Each 21 kg battery of a tracked robot is lowered through a hatch and pushed along two rails until its far edge is out of reach. That edge must be held down without a tool; two screws hold the near one.

- Datum: the top corner at the rail's end. The rail is 30 mm wide, and the hull floor lies 15 mm below its top.
- The battery's foot is 5 mm thick and stops 5 mm from the rail's end.
- The battery's case rises from the foot 10 mm to one side of the rail's middle, and runs 5 mm past the rail's end.
- Two of these parts share the far edge of each battery.
- The rebound after a step gives 3 g, and the battery's weight lies nearer this edge, so each holds down 200 N.
- The foot must find its way in unseen.
- Damp hull; rail and floor are stainless steel.
- 800 a year.

Pushing the battery home should be enough to hold its far edge, so this is a fixed hook with no moving part. It is laser-cut from 6 mm stainless 304 and welded to the rail's end, in the middle of its width, where it clears the battery's case by 7 mm.

The jaw sits 5.5 mm above the rail, 0.5 mm over the battery's foot. It reaches 23 mm inward, and its last 6 mm flare up by 4 mm to catch a foot that arrives slightly high.

The weakest section is the 10 × 6 mm post beside the jaw. With 200 N at 17 mm, 22 mm from the post's middle, it bends with 4.4 N·m: 44 MPa, plus 3 MPa of tension. That is far below the roughly 200 MPa at which 304 yields. The post runs down to the floor, so it has weld along the rail's full height.

CAD program (OpenSCAD, mm):

```openscad
// Battery claw, lying on its side: from the top corner at the rail's end, x runs inward along the rail and y runs up.

$fn = 96;

BELLY_T = 5;
FLOOR_Z = 120;
RAIL_H = 15;
RAIL_TOP = FLOOR_Z + BELLY_T + RAIL_H;
LUG_T = 6;

// Points of the arc that rounds a square corner, from one angle to the other.
function rounding(centre, radius, from, to) =
    let (steps = $fn / 4)
    [for (k = [0 : steps])
        let (a = from + (to - from) * k / steps)
        centre + radius * [cos(a), sin(a)]];

floor = FLOOR_Z + BELLY_T - RAIL_TOP;
jaw = 5.5;

module claw() {
    linear_extrude(LUG_T)
        polygon(concat(
            [[-10, floor], [0, floor]],
            rounding([2, jaw - 2], 2, 180, 90),
            [[17, jaw], [23, jaw + 4]],
            rounding([23 - 3, jaw + 13 - 3], 3, 0, 90),
            rounding([-10 + 3, jaw + 13 - 3], 3, 90, 180)
        ));
}

claw();
```
